A rover's upper suspension link ends in a 10 mm ball that must stand clear of the axle's side plate, and this part keeps it there. The plate is 3 mm aluminium with an M4 nut pressed into its back. The ball's centre lies 20 mm from the plate's outer face; the ball is 14 mm long over its end faces, which are 7.5 mm in diameter, and one M4 screw passes through it to the nut. The link pulls and pushes with up to 320 N, nearly parallel to the plate, and its ball end tilts by up to 37 degrees. The surroundings are dusty and dry. Production is eight a year.

Half the ball's length is 7 mm, so the post is 13 mm high. The load tries to tip it: 320 N x 20 mm = 6.4 N m at the plate.

A wide foot answers that. At 16 mm diameter, the post tips over its rim only if the screw's tension is below 6.4 / 0.008 = 800 N. Keeping the whole foot closed on the plate takes more: a ring of 16 and 4.1 mm stays pressed all round while moment over tension is under (16² + 4.1²) / (8 x 16) = 2.13 mm, so the screw needs 6.4 / 0.00213 = 3000 N. It must therefore be of class 8.8, which at 3 N m gives about 3 / (0.2 x 0.004) = 3750 N; a stainless A2-70 screw at 2 N m gives 2500 N, and the foot's edge would lift from a load of about 270 N. An 8 mm foot would need over 5000 N, more than either gives. The first 3 mm are cylindrical, and from there a cone runs up to 8 mm, just over the ball's own end face, which keeps metal away from the tilting link.

At the top, 320 N on 7 mm bends the bored 8 mm section with about 48 MPa, well within 6061-T6. The bore is 4.1 mm, close on the M4 screw, so the ball stays where it is set.

It is turned from bar in one chucking and parted off.

The model, in CadQuery:

```python
"""Link post."""

import cadquery as cq

M4_CLOSE = 4.1
LINK_POST = (16, 8, 13, M4_CLOSE)
POST_COLLAR = 3


def cone_post(foot, top, length, bore):
    """Stands a ball off its plate, on a wide foot."""
    return (
        cq.Workplane("XZ")
        .polyline([(0, 0), (foot / 2, 0), (foot / 2, POST_COLLAR), (top / 2, length), (0, length)])
        .close()
        .revolve(360, (0, 0), (0, 1))
        .faces(">Z")
        .workplane(origin=(0, 0, length))
        .hole(bore)
        .faces(">Z")
        .edges(cq.selectors.RadiusNthSelector(0))
        .chamfer(0.2)
    )


result = cone_post(*LINK_POST)
```
